- Closes the top of an upright post on an orchard cart and carries one end of the antenna beam.
- Datum: the post's axis at the beam's underside.
- The post is an aluminium box section, 80 mm across the cart and 40 lengthwise, with 3 mm walls.
- The beam's floor is 2 mm thick. Four M6 × 12 screws come down through it, 28 mm to each side of the datum and 8 mm to front and rear.
- Cables rise from the post into the beam through a grommet that needs a slot 36 × 22 mm, long side across.
- A branch that catches the beam puts up to 60 N·m on this joint, front to rear.
- The beam comes off for repairs, and nobody can reach inside the post.
- Outdoors. 200 a year.

Nobody can hold a nut inside the post, so the threads must be in the cap itself. That sets its thickness. The screws reach 10 mm below the beam's floor, so a 10 mm plate uses all of that and gives M6 a thread 1.7 diameters long.

Front to rear the screws have little leverage. Tipping about the post's edge, the far pair works at 28 mm, so 60 N·m pulls each screw with about 1.1 kN. That is a modest load for M6 in this length of aluminium.

The outline is the post's own 80 × 40 mm, and 5052 aluminium welds to the post all round. After the 36 × 22 mm slot, 8 to 9 mm of metal is left round every thread.

Slot, holes and outline are laser cut from plate. The threads are tapped after welding, so the heat can't distort them.

The part in CadQuery (millimetres):

```python
"""Post cap. Its underside lies on z = 0; the brief's datum, at the beam's underside, is the middle of the top face, z = 10."""

import cadquery as cq

POST_W = 80
POST_D = 40
CAP_T, CAP_SCREWS, CAP_SLOT = 10, [(u, v) for u in (-28, 28) for v in (-8, 8)], (36, 22)  # on top of each post

cap = (
    cq.Workplane("XY")
    .box(POST_W, POST_D, CAP_T, centered=(True, True, False))
    .edges("|Z")
    .fillet(1)
    .faces(">Z")
    .workplane(origin=(0, 0, CAP_T))
    .slot2D(*CAP_SLOT)
    .cutThruAll()
    .pushPoints(CAP_SCREWS)
    .circle(6 / 2)  # M6
    .cutThruAll()
)

result = cap
```
